- Product: the barrel of a single-use 12.5 ml syringe tip for a repeating pipette.
- Datum: underside of the flange; the nozzle points down.
- Flange: 26.6 mm across, 3.3 mm thick, resting on a ledge with a 22.6 mm throat. Barrel 21.8 mm just below it.
- Piston: polyethylene lip, 18.04 mm free. Home is 65.5 mm down; it rises 50.8 mm, and each millimetre must give 250 µl within 0.5%.
- The piston's nose is 2.7 mm across and reaches 4.5 mm below the lip.
- Reach: 40 mm down through an 8 mm opening.
- Up to 25 N on the piston, about 1 bar.
- Volume readable every 2.5 ml. Touches samples, water and ethanol.
- Cost under €0.25 with its piston.
- 20,000 a year with the handles, and far more as refills.

250 µl a millimetre is an area of 250 mm², so the bore is 17.84 mm. It has to be the same all the way up: 0.5% of volume is only 0.045 mm of diameter. I leave the draft off the bore, form it with the nozzle on one polished core, and put 0.55° on the outside only. The wall goes from almost 2 mm under the flange to about 1.35 mm at the floor. At 1 bar that is 0.1 x 8.92 / 1.35 = 0.7 MPa, so pressure doesn't decide it.

Medical polypropylene is clean, cheap to mould and suits water and ethanol.

A solid 3.3 mm flange would sink and pull the bore out of round. It is cored from below, which leaves a 1.4 mm web and a rim that rests on the ledge.

The floor lies 0.3 mm under the piston's home. The nozzle is 45.9 mm long, about 6.4 mm across at 40 mm, with a 1.2 mm outlet. Six dots, 10 mm apart, mark the volume.

The part in build123d (millimetres):

```python
"""Tip barrel. The nozzle's outlet is at z = 0, the flange's underside at z = 114. Its marks face +x."""

from math import radians, tan
from build123d import *

DRAFT = 0.55  # degrees
UP = (Align.CENTER, Align.CENTER, Align.MIN)
BORE = 17.84
BARREL_D = 21.8  # under the flange; it narrows toward the nozzle by its draft
NOZZLE_L = 44.5  # the nozzle meets the barrel 1.4 mm above this
ZERO_MARK = 48.5
MARK_STEP = 10
MARKS = 6
HOME_GAP = 0.3
FLOOR_CONE = 0.6
NOZZLE_BORE = (1.2, 3.4)
FLANGE_Z, FLANGE_D, FLANGE_T = 114, 26.6, 3.3


def slope(length):
    return length * tan(radians(DRAFT))


def barrel_r(z):
    return BARREL_D / 2 - slope(FLANGE_Z - z)


bore, flange, rim, floor = BORE / 2, FLANGE_D / 2, FLANGE_Z + FLANGE_T, ZERO_MARK - HOME_GAP
(outlet, inlet), shoulder, web = (d / 2 for d in NOZZLE_BORE), floor - 1.4, rim - 1.4
with BuildPart() as barrel:
    with BuildSketch(Plane.XZ) as profile:
        Polygon((outlet, 0), (1.45, 0), (3.05, NOZZLE_L - 7), (3.6, NOZZLE_L + 1.4), (barrel_r(shoulder), shoulder),
                (barrel_r(web), web), (flange - 1.3, web), (flange - 1.2, FLANGE_Z), (flange, FLANGE_Z), (flange, rim),  # the flange is cored from below
                (bore + 0.5, rim), (bore, rim - 1.5), (bore, floor), (inlet + 0.4, floor - FLOOR_CONE), (inlet, floor - 2 * FLOOR_CONE), align=None)
        fillet(profile.vertices().sort_by_distance((barrel_r(shoulder), shoulder))[0], 2)
        fillet(profile.vertices().sort_by_distance((1.45, 0))[0], 0.5)
        fillet(profile.vertices().group_by(Axis.X)[-1], 0.2)
    revolve(axis=Axis.Z)
    # A dot at every 2.5 ml
    with Locations([Plane.YZ.offset(barrel_r(z) - 0.2) * Pos(0, z) for z in (ZERO_MARK + 0.5 + k * MARK_STEP for k in range(MARKS))]):
        Cone(0.4, 0.9, 0.5, align=UP, mode=Mode.SUBTRACT)

result = barrel.part
```
